Design the upper mount of a drone's landing leg, 600 a year. The leg is a carbon tube, 20 mm outside and 17 mm inside, with a 0.5 mm chamfer round the outside of its ends, that leans outward by 21 degrees. Take as datum the point where its axis meets the underside of a flat plate: the tube's end lies 15 mm down the axis from there, and the plate holds M4 nuts 7 mm inboard and 8 mm outboard of the datum, 19 mm to either side. In a landing on this leg alone it pushes up with 250 N along its axis and, levered over a lower clamp, with about 300 N across it. A damaged leg must come out with hand tools, and the mount gets wet.

The leg has to be replaceable, so it is clamped, not glued. The socket is a slit collar with one M3 pinch screw, bored 20.05 mm to take 35 mm of the tube.

The 250 N shouldn't depend on that grip. The bore steps down to 18 mm, and the tube's end stands on the step: about 29 mm² of contact, so 9 MPa. The collar's wall is 2.7 mm, thin enough to close on the tube. Its 2 mm slit is on the inboard side and is cut with a 40 mm saw.

The side force tries to tip the socket off the plate, so a flange 48 mm wide and 4 mm thick spreads its four screws round the neck. I mill it from 6061: the slanted bore, flange and ears come out of one block, and 600 a year don't call for a casting tool. It is then anodised, bore and all: in the wet, carbon fibre corrodes bare aluminium, and the leg would seize in its socket.

The model, in CadQuery:

```python
"""Leg socket."""

from math import cos, radians, sin, sqrt
import cadquery as cq

CLEAR = {2.5: 2.7, 3: 3.4, 4: 4.5, 5: 5.5, 6: 6.6, 8: 8.2}
LEAD_IN = 0.5
SLIT, EAR, EAR_R = 2, 7, 4.5  # slit collars: the slit, half the width over the ears, the radius at their root
LOWER_Z = 606
SKID_Z = 20
SPLAY = 21
LEG_D = 20
LEG_SEAT = 20.05
LEG_L = 600
LEG_FOOT = 12.5
SOCKET_L, SOCKET_NECK, SOCKET_R, SOCKET_EAR, SOCKET_PINCH = 50, 24, 13, 20, (43, -16.5)
SOCKET_FLANGE, SOCKET_SCREWS = (-14, 24, 4), [(x, y) for x in (-7, 8) for y in (-19, 19)]
SOCKET_SAW, SOCKET_SAW_PATH = 40, [(75, -25.5), (38, -25.5)]
SOCKET_STOP = (LOWER_Z - SKID_Z) / cos(radians(SPLAY)) - LEG_FOOT - LEG_L


def on_leg(s, n):
    """A leg socket's (x, z), from the distance down the leg and the distance outward from its axis."""
    return s * sin(radians(SPLAY)) + n * cos(radians(SPLAY)), n * sin(radians(SPLAY)) - s * cos(radians(SPLAY))


def across_leg(s):
    x, z = on_leg(s, 0)
    return cq.Plane(
        origin=(x, 0, z),
        xDir=(cos(radians(SPLAY)), 0, sin(radians(SPLAY))),
        normal=(-sin(radians(SPLAY)), 0, cos(radians(SPLAY))),
    )


def collar_section(plane, radius, ear_to):
    """A slit collar's outline: round, with its ears along -X."""
    # centre of the root radius, and where it meets the round
    root_y = EAR + EAR_R
    root_x = -sqrt((radius + EAR_R) ** 2 - root_y**2)
    k = radius / (radius + EAR_R)
    return (
        cq.Workplane(plane)
        .moveTo(ear_to, -EAR)
        .lineTo(root_x, -EAR)
        .tangentArcPoint((k * root_x, -k * root_y), relative=False)
        .threePointArc((radius, 0), (k * root_x, k * root_y))
        .tangentArcPoint((root_x, EAR), relative=False)
        .lineTo(ear_to, EAR)
        .close()
    )


inner, half_width, thick = SOCKET_FLANGE
outer = (SOCKET_R + thick * sin(radians(SPLAY))) / cos(radians(SPLAY))
mouth = across_leg(SOCKET_L)

neck = (
    cq.Workplane("XZ")
    .polyline([
        (inner, 0),
        (outer, 0),
        (outer, -thick),
        on_leg(SOCKET_NECK, SOCKET_R),
        on_leg(SOCKET_NECK, -SOCKET_EAR),
        (inner, -thick),
    ])
    .close()
    .extrude(SOCKET_R, both=True)
)
flange = (
    cq.Workplane("XY")
    .center((inner + outer) / 2, 0)
    .rect(outer - inner, 2 * half_width)
    .extrude(-thick)
)
collar = collar_section(mouth, SOCKET_R - 0.25, -SOCKET_EAR).extrude(SOCKET_L - SOCKET_NECK)
socket = neck.union(flange).union(collar)

# the leg's seat, with a lead-in at its mouth, and the bore through its stop
seat = cq.Workplane(mouth).circle(LEG_SEAT / 2).extrude(SOCKET_L - SOCKET_STOP)
lead_in = cq.Workplane(
    obj=cq.Solid.makeCone(LEG_SEAT / 2 + LEAD_IN, LEG_SEAT / 2, LEAD_IN, mouth.origin, mouth.zDir)
)
bore = cq.Workplane(mouth).circle((LEG_D - 2) / 2).extrude(SOCKET_L + 6)
socket = socket.cut(seat).cut(lead_in).cut(bore)

# the slit
(saw_from, saw_n), (saw_to, _) = SOCKET_SAW_PATH
slit = (
    cq.Workplane("XZ")
    .moveTo(*on_leg((saw_from + saw_to) / 2, saw_n))
    .slot2D(saw_from - saw_to + SOCKET_SAW, SOCKET_SAW, SPLAY - 90)
    .extrude(SLIT / 2, both=True)
)
socket = socket.cut(slit)

# flange screws
screws = cq.Workplane("XY").pushPoints(SOCKET_SCREWS).circle(CLEAR[4] / 2).extrude(-(thick + 1))
socket = socket.cut(screws)

# pinch screw: a clearance hole in the ear at -Y, a thread in the other
pinch_x, pinch_z = on_leg(*SOCKET_PINCH)
clearance = (
    cq.Workplane("XZ", origin=(pinch_x, -EAR, pinch_z))
    .circle(CLEAR[3] / 2)
    .extrude(-(EAR - SLIT / 4))
)
thread = cq.Workplane("XZ", origin=(pinch_x, EAR, pinch_z)).circle(3 / 2).extrude(EAR + 0.5)
socket = socket.cut(clearance).cut(thread)

result = socket
```
